Two rows of battery cells lie side by side on two rails, and one of these parts at each end ties the rows together and holds them down; the cells weigh 27 kg, and the module may be turned over in handling. Measured from the middle between the rows, the rails' tops and the end plates' outer faces, the plates have M5 threads 25 and 126 mm to either side at 17.5 mm height, and the rails have M6 threads at 71.5 and 134.5 mm to either side, 13 mm out, which the rows' length may miss by 1 mm. At one end only, a connector well 87 mm wide and 16 mm high begins 5.3 mm from the plates; steel bands cross the plates from 27 mm up, the block enters through a 304 mm wide opening, and 60,000 parts are required a year.

The plates have their threads in upright faces and the rails in level ones, which calls for an angle. It is folded from 1.9 mm galvanised steel in a progressive die and needs no paint.

- At 288 mm it reaches past the outer bolts and still passes the 304 mm opening. The upright leg is 24 mm high, 3 mm below the bands.
- The level leg is 20 mm wide. Its four slots, 6.6 x 8.6 mm, take up 1 mm of row length either way.
- A 100 mm notch removes the level leg in front of the well. It runs 5 mm up the other leg, past the bend, and what remains clears the well by 3.4 mm. Only one end needs it, but with it the same part fits both.
- Upside down, each foot holds half the cells: 27 x 9.81 / 2 = 132 N. With 11.1 mm of lever on 188 mm of bend that is 132 x 11.1 / (188 x 1.9² / 6) = 13 MPa, which leaves room for knocks.

CAD program (OpenSCAD, mm):

```openscad
// Block foot.

$fn = 96;
eps = 0.01;

function spaced(count, pitch) = [for (k = [0 : count - 1]) (k - (count - 1) / 2) * pitch];

CLEAR_5 = 5.5;
CLEAR_6 = 6.6;
FLOOR_T = 1.5;
ROW_Y = 75.5;
WEB_YS = [-50.5, -20.5, 20.5, 50.5];
RAIL_Y = 103;
RAIL_BOLT_PITCH = 63;
FOOT_T = 1.9;
FOOT_L = 288;
FOOT_W = 20;
FOOT_H = 24;
FOOT_SCREW_Z = 16;
FOOT_BOLT_X = 13;
FOOT_NOTCH = [100, 5];
FOOT_BOLT_YS = [for (side = [-1, 1], y = spaced(2, RAIL_BOLT_PITCH)) side * RAIL_Y + y];
DRIFT = 1;  // each way along the row: the slots allow for it
FOOT_SCREW_YS = [for (side = [-1, 1], y = [WEB_YS[0], WEB_YS[3]]) side * ROW_Y + y];

BEND_IN = FOOT_T;  // inner radius of the bend
BEND_OUT = BEND_IN + FOOT_T;
BEND_STEP = 3.75;

function bend_point(r, a) = [BEND_OUT + r * cos(a), BEND_OUT + r * sin(a)];

module angle_profile() {
    polygon([
        [0, FOOT_H],
        for (a = [180 : BEND_STEP : 270]) bend_point(BEND_OUT, a),
        [FOOT_W, 0],
        [FOOT_W, FOOT_T],
        for (a = [270 : -BEND_STEP : 180]) bend_point(BEND_IN, a),
        [FOOT_T, FOOT_H]
    ]);
}

module slot(separation, d) {
    hull()
        for (side = [-1, 1])
            translate([side * separation / 2, 0])
                circle(d = d);
}

module foot() {
    difference() {
        rotate([90, 0, 0])
            linear_extrude(FOOT_L, center = true)
                angle_profile();

        // clears the well
        translate([-eps, -FOOT_NOTCH[0] / 2, -eps])
            cube([FOOT_W + 2 * eps, FOOT_NOTCH[0], FOOT_NOTCH[1] + eps]);

        for (y = FOOT_BOLT_YS)
            translate([FOOT_BOLT_X, y, -eps])
                linear_extrude(FOOT_T + 2 * eps)
                    slot(2 * DRIFT, CLEAR_6);

        for (y = FOOT_SCREW_YS)
            translate([-eps, y, FLOOR_T + FOOT_SCREW_Z])
                rotate([0, 90, 0])
                    cylinder(d = CLEAR_5, h = FOOT_T + 2 * eps);
    }
}

foot();
```
